Each arm of a quadcopter ends in a motor that hangs below it. Design the housing that joins arm and motor.

Datum: the motor's axis at the height of the arm's axis. The arm is a carbon tube, 16 mm outside and 14 inside, with a plug that keeps it from being crushed. It ends 30 mm from the datum, and the plug's flange stands 1.5 mm further in. A 3 mm cross hole runs horizontally through it at 36 mm. A ring on the tube begins at 65 mm.

The motor's flat base, 42 mm across, lies 10.5 mm below the datum. It has four M3 threads on a 25 mm circle, at 45 degrees to the arm. Three wires leave it 13 to 17 mm toward the arm and enter the tube. A round cover closes the top, with M2.5 screws 19 mm to either side.

Thrust is 24 N upward, torque 0.52 N m, shaking 80 to 123 Hz. Rain falls on it. 400 a year.

The motor must stay upright on a round tube while it shakes, and its screws must be reached from above. I mill the pod from 6061, which is stiff and carries heat away from the motor.

It is a cup 48 mm across and 21 mm high, with a 2 mm wall and a 3 mm floor that the motor is screwed to. A slot in the floor, 14 x 9 mm, passes the wires. Two bosses in the cup hold the cover's M2.5 threads, 8 mm deep.

Toward the arm a collar, 20 mm across, grips the tube over 35 mm, as far as the ring. A 1 mm slit along its top is closed by two M2.5 screws in lugs, which takes up the play that shaking would wear larger. Friction alone could let the motor turn about the arm, so a 3 mm spring pin goes through collar and tube at 36 mm. The neck is blended with a 6.5 mm radius, where cup and collar meet under load.

The part in build123d (millimetres):

```python
"""Motor pod."""

import math
from build123d import *

MOTOR_RADIUS = 430
CLEAR = {2.5: 2.9, 3: 3.4}  # clearance holes
ARM_D = 16
ARM_START = 137
ARM_LENGTH = 263
CROSS_PIN, CROSS_PIN_AT = 3, 6  # a pin through either end of the tube sets the motor upright and keeps the arm in
SLIT = 1
BORE_LEAD = 0.4
POD_D, POD_H, POD_FLOOR, POD_WALL, POD_NECK_X = 48, 21, 3, 2, -26
COLLAR_D, COLLAR_END, COLLAR_BORE_X, COLLAR_WAY = 20, -65, -28, 12
LUG_X, LUG_Z, LUG_R, LUG_W, RIDGE_Z = (-42, -58), 12, 3, 13, 10.5
POD_SAW_D, POD_SAW_AT = 32, (-37, 23)
POD_BLEND, POCKET_BLEND, RIDGE_BLEND, LUG_BLEND = 6.5, 3.5, 5.5, 3.5
LID_SCREW_Y = 19
LID_BOSS_D = 7
LID_TAPPED = 8
SHAFT_OPENING, LEAD_SLOT, LEAD_SLOT_X = 10, (14, 9), -16
POD_PIN_X = ARM_START + ARM_LENGTH - CROSS_PIN_AT - MOTOR_RADIUS
MOTOR_PCD = 25
UP = (Align.CENTER, Align.CENTER, Align.MIN)
DOWN = (Align.CENTER, Align.CENTER, Align.MAX)


def polar(radius, count=4, start=45):
    return [(radius * math.cos(a), radius * math.sin(a)) for a in (math.radians(start + 360 * k / count) for k in range(count))]


def facing(point, way):
    return Location(Plane(point, z_dir=way))


def pod_outline():
    with BuildSketch() as outline:
        Circle(POD_D / 2)
        Rectangle(-COLLAR_END, POD_H, align=(Align.MAX, Align.CENTER))
        fillet([v for v in outline.vertices() if COLLAR_END < v.X < 0], POD_BLEND)
    return outline.sketch


def pod_pocket():
    with BuildSketch() as pocket:
        Circle(POD_D / 2 - POD_WALL)
        with Locations((0, LID_SCREW_Y + 4), (0, -LID_SCREW_Y - 4)):
            SlotCenterToCenter(8, LID_BOSS_D, rotation=90, mode=Mode.SUBTRACT)
        offset(amount=-POCKET_BLEND)
        offset(amount=POCKET_BLEND)  # the cutter rounds the corners beside the bosses
    return pocket.sketch


def collar_section():
    """The collar with the ridge of its lugs."""
    with BuildSketch() as section:
        Circle(COLLAR_D / 2)
        Rectangle(LUG_W, LUG_Z + LUG_R, align=(Align.CENTER, Align.MIN))
        fillet([v for v in section.vertices() if 1 < v.Y < COLLAR_D / 2], RIDGE_BLEND)
    return section.sketch


def lug_outline():
    """The ridge from the side, cut down between and beside its two lugs."""
    with BuildSketch() as outline:
        with Locations((COLLAR_END - 10, RIDGE_Z)):
            Rectangle(POD_D - COLLAR_END, POD_H + 2, align=(Align.MIN, Align.MAX))
        with Locations(*[(x, LUG_Z) for x in LUG_X]):
            Circle(LUG_R)
        fillet([v for v in outline.vertices() if abs(v.Y - RIDGE_Z) < 0.01 and COLLAR_END < v.X < 0], LUG_BLEND)
    return outline.sketch


outline, pocket, section, lugs = pod_outline(), pod_pocket(), collar_section(), lug_outline()
with BuildPart() as pod:
    extrude(outline, amount=POD_H / 2, both=True)
    split(bisect_by=Plane.YZ.offset(POD_NECK_X))
    extrude(Plane.YZ.offset(COLLAR_END) * section, amount=POD_NECK_X - COLLAR_END)
    extrude(Plane.XZ * lugs, amount=POD_D, both=True, mode=Mode.INTERSECT)
    extrude(Plane.XY.offset(POD_FLOOR - POD_H / 2) * pocket, amount=POD_H, mode=Mode.SUBTRACT)
    with Locations(facing((COLLAR_END, 0, 0), (-1, 0, 0))):
        Cylinder(ARM_D / 2, COLLAR_BORE_X - COLLAR_END, align=DOWN, mode=Mode.SUBTRACT)
        Cylinder(COLLAR_WAY / 2, -COLLAR_END - 15, align=DOWN, mode=Mode.SUBTRACT)
        Cone(ARM_D / 2, ARM_D / 2 + BORE_LEAD, BORE_LEAD, align=DOWN, mode=Mode.SUBTRACT)
    with BuildSketch(Plane.XZ):
        with Locations((POD_SAW_AT[0] - POD_SAW_D, POD_SAW_AT[1])):
            SlotCenterToCenter(2 * POD_SAW_D, POD_SAW_D)
    extrude(amount=SLIT / 2, both=True, mode=Mode.SUBTRACT)
    with Locations(*[facing((x, 0, LUG_Z), (0, 1, 0)) for x in LUG_X]):
        Cylinder(2.5 / 2, LUG_W + 2, mode=Mode.SUBTRACT)  # M2.5
        Cylinder(CLEAR[2.5] / 2, LUG_W, align=UP, mode=Mode.SUBTRACT)
    with Locations(facing((POD_PIN_X, 0, 0), (0, 1, 0))):
        Cylinder(CROSS_PIN / 2, POD_D, mode=Mode.SUBTRACT)
    with BuildSketch(Plane.XY.offset(-POD_H / 2)):
        Circle(SHAFT_OPENING / 2)
        with Locations(*polar(MOTOR_PCD / 2)):
            Circle(CLEAR[3] / 2)
        with Locations((LEAD_SLOT_X, 0)):
            SlotOverall(*LEAD_SLOT, rotation=90)
    extrude(amount=POD_FLOOR, mode=Mode.SUBTRACT)
    with Locations((0, LID_SCREW_Y, POD_H / 2), (0, -LID_SCREW_Y, POD_H / 2)):
        Cylinder(2.5 / 2, LID_TAPPED, align=DOWN, mode=Mode.SUBTRACT)  # M2.5

result = pod.part
```
